- The visible front of a wide drawer, in dark red cherry with a moulded edge, fixed to a separate box.
- Datum: the middle of the box's lower edge; x across, y up.
- The box's front wall is 12 mm thick and, with the ends of the box's sides, fills x ±449, y 0 to 170.
- The opening to be covered is x ±462, y −12 to 176.5, in a case that ends at x ±480.
- Drawers repeat every 218.5 mm. Under the lowest one, a moulding begins at y −30.
- Two bought bail pulls, each with posts 88.9 mm apart: spigots 7 mm in diameter and 10 mm long, with M4 screws from inside the box.
- One pull may take 150 N.
- Humidity ranges from 30% to 65%; neighbouring fronts must never touch.
- Two an armoire, 800 a year.

The moulded edge is cut into the wood itself, so the front is solid cherry, edge-glued and 20 mm thick. It measures 940 × 212 mm. That covers the opening by 8 mm at the sides, 14 mm below and 9.5 mm above, and leaves 6.5 mm between fronts. Its height changes by about 212 × 1.1% = 2.3 mm over the year, so neighbours stay apart.

The same movement decides the fixing. Four screws from the box enter pilots only 85 mm apart in height, near the middle, so under 1 mm of movement acts between them.

Each pull post has a seat 7.5 mm wide and 11 mm deep for its spigot, then a 4.5 mm hole for the M4 screw. That screw also passes through the box wall, so a tug reaches the box directly. The edge has a 6 mm round with a 1 mm step, routed in the same setting as the pulls' holes.

The model, in CadQuery:

```python
"""Drawer front. The origin is the middle of its back, 80 mm above the brief's datum; z runs out to the face."""

import cadquery as cq

MEDIUM_PILOT = 2.5
LARGE_CLEAR = 4.5
PILOT_DEPTH = 15
FRONT_W, FRONT_H, FRONT_T, FRONT_MID, FRONT_OVOLO, FRONT_STEP = 940, 212, 20, 92, 6, 1
BOX_LIFT = 12
BOX_SCREWS = [(x, y) for x in (-400, 400) for y in (45, 130)]
BOX_TO_FRONT = BOX_LIFT - FRONT_MID
PULL_X, PULL_UP, BORING = 256, 4, 88.9  # stock boring of 3 1/2 in
POST_X = [x + s * BORING / 2 for x in (PULL_X, -PULL_X) for s in (1, -1)]
SEAT_D = 7.5
SEAT_DEPTH = 11
UP = (True, True, False)


# Screwed to its box near the middle of its height. Two edge-glued boards, drawn as one
front = (
    cq.Workplane("XY")
    .box(FRONT_W, FRONT_H, FRONT_T - FRONT_STEP, centered=UP)
    .faces(">Z")
    .edges()
    .fillet(FRONT_OVOLO)
    .union(
        cq.Workplane("XY").box(
            FRONT_W - 2 * FRONT_OVOLO, FRONT_H - 2 * FRONT_OVOLO, FRONT_T, centered=UP
        )
    )
)
front = (
    front.copyWorkplane(cq.Workplane("XY", origin=(0, 0, FRONT_T)))
    .pushPoints([(x, PULL_UP) for x in POST_X])
    .cboreHole(LARGE_CLEAR, SEAT_D, SEAT_DEPTH)
)
front_pilots = (
    cq.Workplane("XY")
    .pushPoints([(x, y + BOX_TO_FRONT) for x, y in BOX_SCREWS])
    .circle(MEDIUM_PILOT / 2)
    .extrude(PILOT_DEPTH)
)

result = front.cut(front_pilots)
```
